- Clamps a mixing rotor and its sleeve on a vertical shaft, in the product stream. Datum: the sleeve's upper end, 20 mm outside and 12 mm bore, with a 0.5 mm chamfer at the bore.
- Shaft: M8 thread from 2 mm below the datum to 8 mm above it; below the thread comes a relief, 2.5 mm long.
- Tightened to 17 N m from above, with the shaft held elsewhere. It is undone at washing.
- Feed flows down round it, through a 31 mm throat up to 5 mm above the datum and a 26 mm bore from 11 mm up. Leave at least 300 mm² open.
- The inlet's end face is 23 mm above the datum; nothing may pass it.
- 7860 rpm, 100 °C, salty and mildly acid products.
- 200 a year.

At 17 N m the clamp force is 17 / (0.2 x 0.008) = 10.6 kN, so I choose cold-drawn 316 bar with a yield of 550 MPa, turned and then milled.

The nut is closed at the top, so product cannot enter the thread from above. A 20 mm foot matches the sleeve and spreads the load to about 59 MPa. A 45° cone leads from it to an 11.5 mm body, with no ledge between them to hold product. The body leaves 427 mm² open in the 26 mm bore.

The 10 mm hexagon sits above the thread, from 11 mm up. Cut level with the thread, its flats would leave only 1 mm of wall; the round body leaves 1.75 mm. Each flat ends below in a ledge up to 0.75 mm wide, which can hold product and must be brushed clean at washing. The pointed tip ends at 18.5 mm, below the inlet's face.

Underneath, an 11.8 mm pin enters the sleeve by 2 mm and centres the nut. About 9 mm of thread engages, more than one diameter.

The part in CadQuery (millimetres):

```python
"""Rotor nut."""

import math

import cadquery as cq

THREAD, PITCH, TAP_DRILL = 8, 1.25, 6.8  # M8
ROTOR_BORE = 12
ROTOR_HUB = 20
TIP_D, TIP_AF, TIP_PIN, TIP_HEX, TIP_H, TIP_THREAD = 11.5, 10, 2, 11, 18.5, 10.5  # rotor nut

pin, cone = ROTOR_BORE / 2 - 0.1, (ROTOR_HUB - TIP_D) / 2
depth = TIP_PIN + TIP_THREAD
drilled = depth + 2 * PITCH  # How deep a blind thread is drilled.

body = (
    cq.Workplane("XZ")
    .polyline([
        (0, -TIP_PIN), (pin, -TIP_PIN), (pin, 0), (ROTOR_HUB / 2, 0), (ROTOR_HUB / 2, 1), (TIP_D / 2, 1 + cone),
        (TIP_D / 2, TIP_H - 2.5), (1, TIP_H), (0, TIP_H),
    ])
    .close()
    .revolve(360, (0, 0, 0), (0, 1, 0))
    .faces("<Z")
    .chamfer(0.3)
)

# What is cut away round a hexagon.
flats = (
    cq.Workplane("XY", origin=(0, 0, TIP_HEX))
    .circle(TIP_AF)
    .polygon(6, TIP_AF / math.cos(math.pi / 6))
    .extrude(TIP_H - TIP_HEX)
)

bottom = cq.Workplane("XY", origin=(0, 0, -TIP_PIN))
thread = bottom.circle(THREAD / 2).extrude(depth)
tap_hole = bottom.circle(TAP_DRILL / 2).extrude(drilled)

result = body.cut(flats).cut(thread).cut(tap_hole)
```
